The correction radio's aerial has to stand in front of the tower, clear of the antenna bar above the roof. Design what holds it, 20 a year.

Datum is the aerial's planned axis at roof level, x towards the rear. The roof's flat part begins at x 40 and ends at x 165. It has M6 threads at (125, −45) and (125, 125). The antenna bar crosses behind the aerial, with its front face at x 54.6 and its underside 225 mm above the roof.

The aerial weighs 1.3 kg, with its centre of mass 250 mm above its base. The base is 84 mm across and has an M16 stud 28 mm long; nut and cable plug go on from below, so the base must be above the roof. Count on shaking of 4 g in any direction. It stands in the open. Its body is up to 148 mm across between 110 and 138 mm above the base, and 103.5 mm across from 168 mm up.

The aerial's axis lies 50 mm ahead of the roof's front edge, so its seat has to reach forward from the screws. A Z of 4.76 mm S235 does that in one piece: a foot on the roof, a 49 mm rise and a top plate that runs 50 mm past the aerial's axis. It is laser-cut, folded twice and powder coated.

Shaking at 4 g pulls with 51 N. About 305 mm above the foot that makes 16 N m, and across the bracket's 220 mm width the sheet sees about 19 MPa.

With its axis on the datum, the aerial would be too close to the antenna bar: 54.6 − 103.5 / 2 leaves 2.9 mm. At 4 g the Z bends by about 1 mm at that height and the play in the holes can take another 1 mm, so less than 1 mm would be left for the roof's give and the tower's weld tolerances, and the aerial could knock on the bar. The stud's hole therefore lies 10 mm ahead of the datum, at x −10. That leaves 12.9 mm to the bar, almost 11 mm of it for give and tolerances, and the 84 mm base still lies wholly on the plate.

The width follows from the two screws, which sit 25 mm from the edges in 6.6 mm holes. The stud passes a 17.5 mm hole. The front corners are rounded to 20 mm.

CAD program (CadQuery, mm):

```python
"""Aerial bracket. The brief's datum lies at (640, 0, 1256) here."""

import cadquery as cq

T5 = 4.76
BEND = {T5: 6}  # inside radius on the brake
CLEAR = {6: 6.6, 16: 17.5}
ROOF_Z = 1256
AERIAL_X = 630  # 10 ahead of the datum, to keep the aerial off the antenna bar
BRACKET_Y = (-70, 150)
BRACKET = [(580, 1305), (715, 1305), (715, ROOF_Z), (790, ROOF_Z)]
BRACKET_SCREWS = [(765, -45), (765, 125)]

(front, top), (web, _), _, (back, _) = BRACKET
upper = [(front, top + T5), (web + T5, top + T5), (web + T5, ROOF_Z + T5), (back, ROOF_Z + T5)]
mid_y = sum(BRACKET_Y) / 2


def bend_edges(*points):
    """The edges across the sheet at two corners (x, z) of its section."""
    a, b = (cq.selectors.NearestToPointSelector((x, mid_y, z)) for x, z in points)
    return a + b


bracket = (
    cq.Workplane("XZ", origin=(0, BRACKET_Y[1], 0))
    .polyline(BRACKET + upper[::-1])
    .close()
    .extrude(BRACKET_Y[1] - BRACKET_Y[0])
    .edges(bend_edges(BRACKET[1], upper[2]))
    .fillet(BEND[T5])
    .edges(bend_edges(upper[1], BRACKET[2]))
    .fillet(BEND[T5] + T5)
    .edges("|Z")
    .edges("<X")
    .fillet(20)
)

holes = (
    cq.Workplane("XY", origin=(0, 0, ROOF_Z - 10))
    .pushPoints([(AERIAL_X, 0)])
    .circle(CLEAR[16] / 2)
    .extrude(100)
    .pushPoints(BRACKET_SCREWS)
    .circle(CLEAR[6] / 2)
    .extrude(100)
)

result = bracket.cut(holes)
```
